This part carries a servo motor on its machine and holds the front bearing. Take the mounting face and shaft axis as datum, with x to the right and y up, seen on the shaft's end. The machine needs a 155 mm square flange, a spigot 130 j6 x 3.5 mm and four 11 mm holes on a 165 mm circle at 45°, with key room behind them. A 35 x 72 x 17 bearing starts 11 mm behind the face; a 0.5 mm shim and a 72 x 2.5 DIN 472 ring lie in front of it. The stator joins 35 mm behind the face, with a 140 mm seat 2 mm deep. Four M6 screws at (70, 33), repeated every 90°, reach 23 mm past that joint, and a 6 mm pin at (71, -33.5) reaches 7.5 mm. Coil heads between radii 45.6 and 64.7 mm come 18 mm forward of the joint. The rotor's end ring turns 31.5 mm behind the face, between radii 39.5 and 43 mm. The bearing loads this part with 2,360 N, and peak torque is 25 Nm. 10,000 a year.

Bearing seat, spigot and stator pilot must run true to each other, and the rest is hollow, so I die-cast it in A380 and machine little more than those faces and the holes. The body behind the flange has four lobes with valleys at the mounting holes, which gives the key its room. The flange is 12 mm thick. From behind it is cored to 7 mm outside the body, except at its rim and round the screw seats, and to 4.5 mm inside the body.

A 4 mm web with eight ribs carries an 84 mm hub, which leaves 6 mm round the bearing at the web and still clears the coil heads. The retaining ring's groove falls level with the web, where the metal is thickest. A 65 mm shoulder backs the outer ring.

The M6 threads start 14 mm inside the joint, so the screws are long and springy and still engage 9 mm. The pilot is 1.8 mm high, so it can't bottom in the 2 mm seat. Its H6/h6 fit is too loose: with the full 0.05 mm of play here and at the stator's rear joint, and 71 mm between the bearings, the flange face tilts by 0.05 x 155 / 71 = 0.11 mm, and a flange of this size is allowed 0.1 mm. Both pilots must be turned to j6 instead, which leaves at most 0.036 mm of play and 0.08 mm of tilt. The pin's hole is 12 mm deep.

CAD program (CadQuery, mm):

```python
"""Front shield."""

import cadquery as cq
from math import atan2, cos, degrees, radians, sin, sqrt, tan

HALF = 77.5
LOBE_HALF = 38.3
VALLEY = 51.5
LOBE_R, VALLEY_R = 4, 8
DRAFT, CORE_DRAFT = 1, 2
STOCK = 0.6
FRONT_L = 35
TIE_AT = (70, 33)
TIE_HOLE = 6.6
TIE_CLEAR_L, TIE_THREAD = 14, 14.5
CASE_AT = (71, -33.5)
DOWEL_D = 6
DOWEL_CORE = 4.2
DOWEL_DEPTH = 12
FLANGE_T, FLANGE_DIAGONAL, FLANGE_R = 12, 186, 4
MOUNT_PCD, MOUNT_HOLE, SCOOP_R = 165, 11, 10.5
SPIGOT_D, SPIGOT_BORE, SPIGOT_H = 130, 121, 3.5
DISH_DEPTH, HUB_D, HUB_FACE = 6, 84, -0.5
FLANGE_FIELD, FLANGE_RIM, MOUNT_BOSS_R, MOUNT_BOSS_OUT = 7, 3.5, 10.3, 2.1  # the back is cored out round seats for M10 washers
WALL, RIB_T, RIB_H = 4, 3, 3.5
ROOM_D = 135
WINDOW_WIDE = 27.5
WINDOW_TOP = 72.5
FLANGE_WEB = 4.5
SEAT_D, SEAT_H, SEAT_PLAY = 140, 1.8, 0.02  # H6/h6; with as much play at the stator's rear joint, the flange face tilts by 0.045 as drawn, and by 0.11 at the fit's limit of 0.05
FRONT_BAY = (58.5, 37, 5.5)
LEAD_IN = 0.5
PILOT_BORE = 133
FRONT_BEARING, FRONT_BEARING_AT, FRONT_SHOULDER_D, FRONT_SHOULDER_T = (35, 72, 17), -11, 65, 2.5
FRONT_BEARING_END = FRONT_BEARING_AT - FRONT_BEARING[2]
BORE_RING = (75, 2.5, 2.65)
SHIM_T = 0.5
RINGS_AT = FRONT_BEARING_AT + SHIM_T
BORE_GROOVE = (RINGS_AT + BORE_RING[1] - BORE_RING[2], RINGS_AT + BORE_RING[1])
SEAT_FIT = 0.01  # H6


def turned(point, angle):
    """A point turned about the origin."""
    a = radians(angle)
    return (point[0] * cos(a) - point[1] * sin(a), point[0] * sin(a) + point[1] * cos(a))


def pinwheel(point):
    return [turned(point, 90 * k) for k in range(4)]


def flanks(point):
    """A point on each of the lobes' eight flanks."""
    return pinwheel(point) + pinwheel((point[0], -point[1]))


def lean(depth, angle=DRAFT):
    return depth * tan(radians(angle))


def copies(tool, points):
    """The tool at each of the points."""
    return cq.Workplane("XY").newObject([tool.val().moved(cq.Location((x, y, 0))) for x, y in points])


def spun(profile):
    """The solid of revolution of (radius, z) points about z."""
    return cq.Workplane("XZ").polyline(profile).close().revolve(360, (0, 0), (0, 1))


def pin(d, z0, z1, angle=CORE_DRAFT):
    """A drafted round, d across at z0 and widening toward z1."""
    return spun([(0, z0), (d / 2, z0), (d / 2 + lean(abs(z1 - z0), angle), z1), (0, z1)])


def drafted(outline, z0, z1, angle, edge=0):
    """A face of tangent lines and arcs drawn out from z0 to z1, narrowing by the draft angle, its far edge rounded."""
    way = 1 if z1 > z0 else -1
    rise, inset = z1 - z0, lean(abs(z1 - z0), angle)

    def inside(point):
        return outline.distance(cq.Vertex.makeVertex(point.x, point.y, point.z)) < 1e-6

    sides = []
    for e in outline.Edges():
        middle = e.positionAt(0.5)
        if e.geomType() == "LINE":
            a, b = e.startPoint(), e.endPoint()
            inward = cq.Vector(a.y - b.y, b.x - a.x, 0).normalized()
            if not inside(middle + inward * 0.01):
                inward = inward * -1
            step = inward * inset + cq.Vector(0, 0, rise)
            sides.append(cq.Face.makeFromWires(cq.Wire.makePolygon([a, b, b + step, a + step], close=True)))
        else:
            # an outer corner's cone narrows, an inner corner's widens
            centre, r = e.arcCenter(), e.radius()
            outward = (middle - centre).normalized()
            far_r = r - inset if inside(middle - outward * 0.01) else r + inset
            sweep = degrees(e.Length() / r)
            start = degrees(atan2(outward.y, outward.x)) - sweep / 2
            low_r, high_r = (r, far_r)[::way]
            cone = cq.Solid.makeCone(low_r, high_r, abs(rise), centre + cq.Vector(0, 0, min(rise, 0)), cq.Vector(0, 0, 1), sweep)
            cone = cone.rotate(centre, centre + cq.Vector(0, 0, 1), start)
            sides += [f for f in cone.Faces() if f.geomType() == "CONE"]

    rim = [e for side in sides for e in side.Edges() if abs(e.Center().z - rise) < 1e-5]
    end = cq.Face.makeFromWires(cq.Wire.combine(rim, 1e-6)[0])
    prism = cq.Workplane(obj=cq.Solid.makeSolid(cq.Shell.makeShell([outline, end, *sides])))
    if edge:
        prism = prism.faces(">Z" if way > 0 else "<Z").edges().fillet(edge)
    return prism.translate((0, 0, z0))


def tap_drill_depth(thread, pitch):
    return thread + 3 * pitch


def tapped(d, pitch, thread):
    """A blind tapped hole from z = 0 down, with its drill's point."""
    core, depth = (d - pitch) / 2, tap_drill_depth(thread, pitch)
    return spun([(0, 1), (d / 2, 1), (d / 2, -thread), (core, -thread), (core, -depth), (0, -depth - core * tan(radians(20)))])


def lobes():
    """The body's section."""
    corners = [(HALF, -LOBE_HALF), (HALF, LOBE_HALF), (VALLEY, VALLEY)]
    points = [(*turned(p, 90 * k), 0) for k in range(4) for p in corners]
    section = cq.Face.makeFromWires(cq.Wire.makePolygon(points, close=True))
    section = section.fillet2D(LOBE_R, [v for v in section.Vertices() if v.Center().Length > HALF])
    return section.fillet2D(VALLEY_R, [v for v in section.Vertices() if v.Center().Length < HALF])


def slice_blank(length):
    """A cast slice of the body with stock on its front face, drafted toward the rear."""
    return drafted(lobes(), STOCK, -length, DRAFT)


def flange(inset=0.0):
    """The flange's section, a square with its corners cut off."""
    half = HALF - inset
    cut = (FLANGE_DIAGONAL / 2 - inset) * sqrt(2) - half
    points = [(*turned(p, 90 * k), 0) for k in range(4) for p in ((half, -cut), (half, cut))]
    section = cq.Face.makeFromWires(cq.Wire.makePolygon(points, close=True))
    return section.fillet2D(FLANGE_R - inset, section.Vertices())


def lobed_room(windows, bay):
    """The hollow of a slice: round about the coil ends, with a bay in each flank and windows (lobe, from, to, reach) into the lobes."""
    room = cq.Workplane("XY").circle(ROOM_D / 2).extrude(-1)
    for lobe, start, end, reach in windows:
        window = cq.Workplane("XY").box(reach, end - start, 1, centered=False).edges("|Z and >X").fillet(3)
        room = room.union(window.translate((0, start, -1)).rotate((0, 0, 0), (0, 0, 1), 90 * lobe))
    for x, y in flanks(bay[:2]):
        room = room.union(cq.Workplane(cq.Plane((x, y, 0), (-x, -y, 0), (0, 0, 1))).circle(bay[2]).extrude(-1))
    section = cq.Face.makeFromWires(room.faces(">Z").val().outerWire())
    return section.fillet2D(1.5, [v for v in section.Vertices() if abs(v.Center().Length - ROOM_D / 2) < 0.01])


def windows(start, end):
    """A window in each lobe."""
    return [(lobe, start, end, WINDOW_TOP) for lobe in range(4)]


def ribs(z0, z1, inner):
    """Eight ribs from hub to wall."""
    star = []
    for angle in [90 * k + side * 25.5 for k in range(4) for side in (-1, 1)]:
        middle = turned(((inner + ROOM_D / 2) / 2, 0), angle)
        root = cq.Plane((*middle, z0), (*turned((1, 0), angle), 0), (0, 0, -1))
        star.append(cq.Workplane(root).rect(ROOM_D / 2 - inner + 3, RIB_T + 0.6).extrude(z0 - z1, taper=3).val())
    return cq.Workplane("XY").newObject(star)


def pilot_cut(face, way, d, height):
    """What the lathe takes off a joint face that looks along way, and off the pilot that stands on it."""
    r, inner = d / 2, PILOT_BORE / 2 - 1
    steps = [(100, 0), (r, 0), (r, height - LEAD_IN), (r - LEAD_IN, height), (inner, height), (inner, height + 2), (100, height + 2)]
    return spun([(x, face + way * h) for x, h in steps])


def seat_cut(face, way):
    return pilot_cut(face, way, SEAT_D - SEAT_PLAY, SEAT_H)


def drilled(d, depth):
    """A blind hole from z = 0 down, with its drill's point."""
    return spun([(0, 1), (d / 2, 1), (d / 2, -depth), (0, -depth - d / 2 * tan(radians(20)))])


def seat_blank(face, way):
    r = SEAT_D / 2 + STOCK
    return spun([(0, face), (r + 0.2, face), (r, face + way * (SEAT_H + STOCK)), (0, face + way * (SEAT_H + STOCK))])


MOUNT_HOLES = pinwheel(turned((MOUNT_PCD / 2, 0), 45))


def front_shield_casting():
    floor, hub_end, bore = -DISH_DEPTH - WALL, FRONT_BEARING_END - FRONT_SHOULDER_T, FRONT_BEARING[1] / 2
    bosses = pinwheel(turned((MOUNT_PCD / 2 + MOUNT_BOSS_OUT, 0), 45))
    field = drafted(flange(FLANGE_RIM), -FLANGE_T, -FLANGE_FIELD, 4).cut(copies(pin(2 * MOUNT_BOSS_R, -FLANGE_T, -FLANGE_FIELD, 4), bosses))
    plate = drafted(flange(), STOCK, -FLANGE_T, DRAFT).cut(field)

    casting = slice_blank(FRONT_L + STOCK)
    casting = casting.cut(copies(pin(2 * SCOOP_R, -FLANGE_FIELD, -FRONT_L - 1, 1.5), MOUNT_HOLES))
    casting = casting.union(plate)
    casting = casting.union(spun([(0, 0), (SPIGOT_D / 2 + STOCK + 0.2, 0), (SPIGOT_D / 2 + STOCK, SPIGOT_H + STOCK), (0, SPIGOT_H + STOCK)]))
    casting = casting.union(seat_blank(-FRONT_L, -1))
    rim = -FRONT_L - SEAT_H - STOCK
    casting = casting.cut(drafted(lobed_room(windows(-WINDOW_WIDE, WINDOW_WIDE - 1), FRONT_BAY), rim, -FLANGE_WEB, CORE_DRAFT, 0.8))
    casting = casting.union(spun([(0, -1), (SPIGOT_BORE / 2 + 2.5, -1), (SPIGOT_BORE / 2 + 2, -DISH_DEPTH), (SPIGOT_BORE / 2 - 1.5, floor), (0, floor)]))
    casting = casting.union(spun([(0, floor), (HUB_D / 2 + 1.5, floor), (HUB_D / 2, floor - 1.5), (HUB_D / 2 - 0.7, hub_end), (0, hub_end)]))
    casting = casting.union(ribs(-FLANGE_WEB, floor - RIB_H, HUB_D / 2))
    # the dish between spigot and hub, and the cored bearing bore
    dish = SPIGOT_BORE / 2 - STOCK
    casting = casting.cut(spun([
        (0, 5), (dish + 0.3, 5), (dish, -2), (dish - 1.2, -DISH_DEPTH + 1.2), (dish - 3, -DISH_DEPTH), (HUB_D / 2 + 3.5, -DISH_DEPTH), (HUB_D / 2, HUB_FACE), (HUB_D / 2 - 0.4, HUB_FACE + STOCK),
        (bore - 0.3, HUB_FACE + STOCK), (bore - 1.1, FRONT_BEARING_END + STOCK), (FRONT_SHOULDER_D / 2 - 0.4, FRONT_BEARING_END + STOCK), (FRONT_SHOULDER_D / 2 - 0.7, hub_end), (0, hub_end)]))
    casting = casting.cut(copies(pin(MOUNT_HOLE - 1.6, STOCK, -FLANGE_T), MOUNT_HOLES))
    casting = casting.cut(copies(pin(5, -FLANGE_WEB, -FRONT_L - STOCK), pinwheel(CASE_AT)[1:]))
    casting = casting.cut(copies(pin(DOWEL_CORE, -FLANGE_WEB, -FRONT_L - STOCK, 1.3), [CASE_AT]))
    casting = casting.cut(copies(pin(TIE_HOLE, -FRONT_L + TIE_CLEAR_L, -FRONT_L - STOCK), pinwheel(TIE_AT)))
    return casting.cut(copies(pin(3.8, -FRONT_L + TIE_CLEAR_L + TIE_THREAD, -FRONT_L + TIE_CLEAR_L), pinwheel(TIE_AT)))


spigot, bore, (groove_end, groove_top) = SPIGOT_D / 2, (FRONT_BEARING[1] + SEAT_FIT) / 2, BORE_GROOVE
shield = front_shield_casting()
shield = shield.cut(spun([
    (100, 0), (spigot, 0), (spigot, SPIGOT_H - LEAD_IN), (spigot - LEAD_IN, SPIGOT_H), (SPIGOT_BORE / 2, SPIGOT_H), (SPIGOT_BORE / 2, HUB_FACE), (bore + LEAD_IN, HUB_FACE), (bore, HUB_FACE - LEAD_IN),
    (bore, groove_top), (BORE_RING[0] / 2, groove_top), (BORE_RING[0] / 2, groove_end), (bore, groove_end), (bore, FRONT_BEARING_END),
    (FRONT_SHOULDER_D / 2, FRONT_BEARING_END), (FRONT_SHOULDER_D / 2, -FRONT_L), (0, -FRONT_L), (0, 6), (100, 6)]))
shield = shield.cut(seat_cut(-FRONT_L, -1))
shield = shield.cut(cq.Workplane("XY").pushPoints(MOUNT_HOLES).circle(MOUNT_HOLE / 2).extrude(FLANGE_T + 0.5, both=True))
tie_thread = tapped(6, 1, TIE_THREAD).rotate((0, 0, 0), (1, 0, 0), 180).translate((0, 0, -FRONT_L + TIE_CLEAR_L))
shield = shield.cut(copies(tie_thread, pinwheel(TIE_AT)))
dowel_hole = drilled(DOWEL_D, DOWEL_DEPTH).rotate((0, 0, 0), (1, 0, 0), 180).translate((0, 0, -FRONT_L))
shield = shield.cut(copies(dowel_hole, [CASE_AT]))

result = shield
```
